Each end of an open AT10 belt, 32 mm wide, is gripped under an actuator's carriage, teeth down, with a pull of up to 1,225 N; 800 grips are needed a year, and this piece is the toothed lower half. From the carriage's middle, x outward, the belt's teeth lie at x = 6 mm and every 10 mm after, and the upper half is joined by M4 screws at x = 21 and 41, y = ±20.5. The pair must slide 6 mm outward from there to slacken the belt, past wheel covers that begin at x = 55 and wipers and wheels that come in to y = ±18.5 beyond them, and above a fixed steel track that lies 4.4 mm below the belt's tooth roots, or 5.9 mm across its middle 20 mm.

Seven teeth share the pull at 1,225 / 7 = 175 N each. There is room for only 4 mm of plate above the track, and grooves 2.5 mm deep leave 1.5 mm under the teeth, so the plate is 42CrMo4, milled and zinc-plated. The steel also holds M4 threads in that thickness.

The plate is 49 mm wide for the screws, but only up to x = 48.5. Slackened by 6 mm, that part ends at 54.5, just short of the covers. From there a 36 mm tongue continues between wipers and wheels to x = 71 and carries the last two teeth.

A keel 18 mm wide and 1.2 mm deep runs underneath in the track's lower middle and stiffens the tongue. The section under a tongue groove is 36 x 1.5 + 18 x 1.2 = 76 mm², so even the full pull gives only 16 MPa of tension; bending is still to be tested. The first groove runs out of the inner end, where the belt is cut flush.

The part in build123d (millimetres):

```python
"""Clamp plate."""

from build123d import *

CHASE_W = 20
BELT_PITCH = 10
FIRST_TOOTH, CLAMP_TEETH = 6, 7
CLAMP_FROM = 3.5
CLAMP_WIDE = 48.5
CLAMP_TO = 71
CLAMP_W, TONGUE_W, CLAMP_T, CLAMP_R = 49, 36, 4, 3  # the tongue reaches between the wheels
KEEL_W, KEEL_H = CHASE_W - 2, 1.2  # under the plate, it stiffens the tongue
CLAMP_SCREWS = [(x, y) for x in (21, 41) for y in (-20.5, 20.5)]
GROOVE_W, GROOVE_L, GROOVE_R, GROOVE_DEPTH, GROOVE_FLANK = 5.2, 36, 2.1, 2.5, 30
DOWN = (Align.CENTER, Align.CENTER, Align.MAX)


def at(points, z):
    return Locations(*[(x, y, z) for x, y in points])


def hole(d, depth):
    Cylinder(d / 2, depth, align=DOWN, mode=Mode.SUBTRACT)


GROOVES = [(FIRST_TOOTH - GROOVE_W / 2, 2 * GROOVE_W, GROOVE_L),  # place, width, length; the first runs out of the plate's inner end
           *[(x, GROOVE_W, GROOVE_L if x <= CLAMP_WIDE else TONGUE_W + 2 * GROOVE_W) for x in (FIRST_TOOTH + BELT_PITCH * k for k in range(1, CLAMP_TEETH))]]


def clamp_plan(start, width):
    with BuildSketch() as plan:
        half = [(start, -width / 2), (CLAMP_WIDE, -width / 2), (CLAMP_WIDE, -TONGUE_W / 2), (CLAMP_TO, -TONGUE_W / 2)]
        Polygon(*half, *[(x, -y) for x, y in half[::-1]], align=None)
        fillet(plan.vertices(), CLAMP_R)
    return plan.sketch


with BuildPart() as plate:
    extrude(clamp_plan(CLAMP_FROM, CLAMP_W), -CLAMP_T)
    with Locations((CLAMP_FROM, 0, -CLAMP_T)):
        Box(CLAMP_TO - CLAMP_FROM, KEEL_W, KEEL_H, align=(Align.MIN, Align.CENTER, Align.MAX))
    for x, width, length in GROOVES:
        with BuildSketch(Plane.XY.offset(-GROOVE_DEPTH)):
            with Locations((x, 0)):
                RectangleRounded(width, length, GROOVE_R)
        extrude(amount=GROOVE_DEPTH, taper=-GROOVE_FLANK, mode=Mode.SUBTRACT)
    with at(CLAMP_SCREWS, 0):
        hole(4, CLAMP_T)

result = plate.part
```
